- Carries a 50 mm chuck and is turned by a belt pulley. 1,200 a year.
- Datum: rear face of the bearing housing; x runs forward.
- Two bearings, 15 mm bore: inner rings from x 0.01 to 44.96, with a spacer between them. The housing's front opening is 28 mm; the spindle enters from the rear.
- An M14 × 1 nut at x −11.5 to −4.5, tightened to 20 N m, clamps the rings through a spacer.
- Pulley: 12 mm bore, x −34.5 to −11.5, two M4 set screws at x −30.7, 90 degrees apart.
- Chuck: seats at x 48.5 on its 27 mm hub; 15 mm register 3 mm deep, then M14 × 1. With the jaws shut, their teeth come within 3 mm of the axis at x 64.
- Loads: 1.7 N m both ways; 50 N across at x 91; 150 N along the axis; 52 N belt pull at x −19.

The nut loads this shaft more than the cutting does. At 20 N m it pulls about 20 / (0.2 × 0.014) = 7.1 kN, or 58 MPa in the 12.5 mm thread relief. The 50 N cut bends the relief behind the nose thread with 50 × 40 mm = 2.0 N m, about 10 MPa. C45 carries that without hardening.

The diameters step down toward the rear so that bearings, nut and pulley go on from there: a 27 mm collar for the chuck, a 20 mm shoulder for the front bearing, 15.005 mm seats for a light press, M14 × 1, then 11.99 mm for the pulley. Between the seats the shaft drops to 14.7 mm, so the rear part of the journal is the only length the front ring is pressed along before its own seat.

The nose has a 14.99 mm register and ends at x 63.5, just short of the jaws' teeth. Two milled flats take the set screws.

Nothing on the spindle locks the chuck's right-hand thread, and 1.7 N m one way unscrews a chuck that is only hand-tight. So it is tightened to 5 N m, with a bar in its body and a spanner holding the nut; loosening it then takes about 0.8 × 5 = 4 N m, over twice the load. The spanner may be at most 6 mm thick, as the pulley and the motor plate stand 6.5 mm apart.

It is turned from bar with a centre hole in each end, and the seats are ground between those centres so that they run true together. At the front bearing's shoulder the ring clears a fillet of only 0.3 mm, and a wheel ground right up to it can leave a larger one, which would hold the ring off the shoulder. So the seat ends in a relief 1 mm wide and 14.6 mm in diameter, from x 43.96 to 44.96, where the wheel runs out. The nut's pull gives 43 MPa there, less than in the thread relief.

The part in CadQuery (millimetres):

```python
"""Spindle, built about Z: z here is the brief's x, from the same datum."""

import math
import cadquery as cq

LEAD_IN = 0.5                   # chamfer on bores, seats and shaft ends
EDGE = 0.3                      # broken edge
MAIN_BEARING = (15, 32, 9)                                  # 6002-2RS
BORE_DEPTH = 45
NIP = 0.03                                                  # the outer rings and the spacer between them stand so far proud of the housing's rear face
PRELOAD = 0.08                                              # the inner rings' spacer is about so much shorter than the outer rings', by both bearings' end play
SHOULDER_X = BORE_DEPTH - PRELOAD / 2
OUTER_RING_X = (BORE_DEPTH - MAIN_BEARING[2], -NIP)
SEAT_PLAY = 0.01                                            # of the spindle in the pulley's bore
BELT_X = -19
TOOTH_FACE = 11
FLANGE_T = 1.5
LIP_T = 0.5
PULLEY_HALF = TOOTH_FACE / 2 + FLANGE_T + LIP_T
PULLEY_FRONT = BELT_X + PULLEY_HALF
LARGE = dict(bore=12)
SET_SCREW_ANGLES = (0, 90)
SPINDLE_REAR, SPINDLE_NOSE = -36, 63.5                      # the nose ends just behind the jaws' teeth
JOURNAL_D, WAIST_D, PULLEY_SEAT_D = MAIN_BEARING[0] + 0.005, 14.7, LARGE["bore"] - SEAT_PLAY
SEAT_RELIEF_D, SEAT_RELIEF_W = 14.6, 1                      # run-out for the grinding wheel at the front bearing's shoulder
THREAD_D, RELIEF_D, RELIEF_W = 14, 12.5, 2                  # M14 x 1 at the nose and for the nut
SHOULDER_D, COLLAR_D, COLLAR_X = 20, 27, (46, 48.5)
REGISTER_D, REGISTER_L = 15, 2.5
NOSE_D = REGISTER_D - 0.01
NUT_T = 7
NUT_X = PULLEY_FRONT + NUT_T
FLAT_R, FLAT_X = 5.5, (-34, -27.5)
CENTRE_HOLE_D = 3
CHUCK_X = COLLAR_X[1]


def rod(d, z0, z1, c0=EDGE, c1=EDGE):
    """The outside of a cylinder with a chamfer at each end; negative chamfers suit a bore."""
    return [(d - 2 * c0, z0)] * bool(c0) + [(d, z0 + abs(c0)), (d, z1 - abs(c1))] + [(d - 2 * c1, z1)] * bool(c1)


THREAD_CHAMFER = (THREAD_D - RELIEF_D) / 2
REAR_RELIEF_X = NUT_X + LEAD_IN
NOSE_RELIEF_X = CHUCK_X + REGISTER_L
WAIST_X = (MAIN_BEARING[2] + 1, OUTER_RING_X[0] - 1)
SPINDLE = [
    *rod(PULLEY_SEAT_D, SPINDLE_REAR, PULLEY_FRONT, LEAD_IN, 0),
    *rod(THREAD_D, PULLEY_FRONT, REAR_RELIEF_X, THREAD_CHAMFER, 0), *rod(RELIEF_D, REAR_RELIEF_X, REAR_RELIEF_X + RELIEF_W, 0, 0),
    *rod(JOURNAL_D, REAR_RELIEF_X + RELIEF_W, WAIST_X[0], EDGE, 0), (WAIST_D, WAIST_X[0] + 1), (WAIST_D, WAIST_X[1] - 1),
    *rod(JOURNAL_D, WAIST_X[1], SHOULDER_X - SEAT_RELIEF_W, 0, 0), *rod(SEAT_RELIEF_D, SHOULDER_X - SEAT_RELIEF_W, SHOULDER_X, 0, 0),
    *rod(SHOULDER_D, SHOULDER_X, COLLAR_X[0], 0, 0), *rod(COLLAR_D, *COLLAR_X, EDGE, 0),
    *rod(NOSE_D, CHUCK_X, NOSE_RELIEF_X, 0, EDGE), *rod(RELIEF_D, NOSE_RELIEF_X, NOSE_RELIEF_X + RELIEF_W, 0, 0),
    *rod(THREAD_D, NOSE_RELIEF_X + RELIEF_W, SPINDLE_NOSE, 0, THREAD_CHAMFER)]
CENTRE_HOLE_L = CENTRE_HOLE_D / 2 / math.tan(math.radians(30))

centres = [(CENTRE_HOLE_D, SPINDLE_REAR), (0, SPINDLE_REAR + CENTRE_HOLE_L), (0, SPINDLE_NOSE - CENTRE_HOLE_L), (CENTRE_HOLE_D, SPINDLE_NOSE)]
result = (
    cq.Workplane("XZ")
    .polyline([(d / 2, z) for d, z in SPINDLE + centres[::-1]])
    .close()
    .revolve(360, (0, 0, 0), (0, 1, 0))
)

flat = (
    cq.Workplane("XY")
    .box(2, PULLEY_SEAT_D, FLAT_X[1] - FLAT_X[0], centered=(False, True, False))
    .translate((FLAT_R, 0, FLAT_X[0]))
)
for angle in SET_SCREW_ANGLES:
    result = result.cut(flat.rotate((0, 0, 0), (0, 0, 1), angle))
```
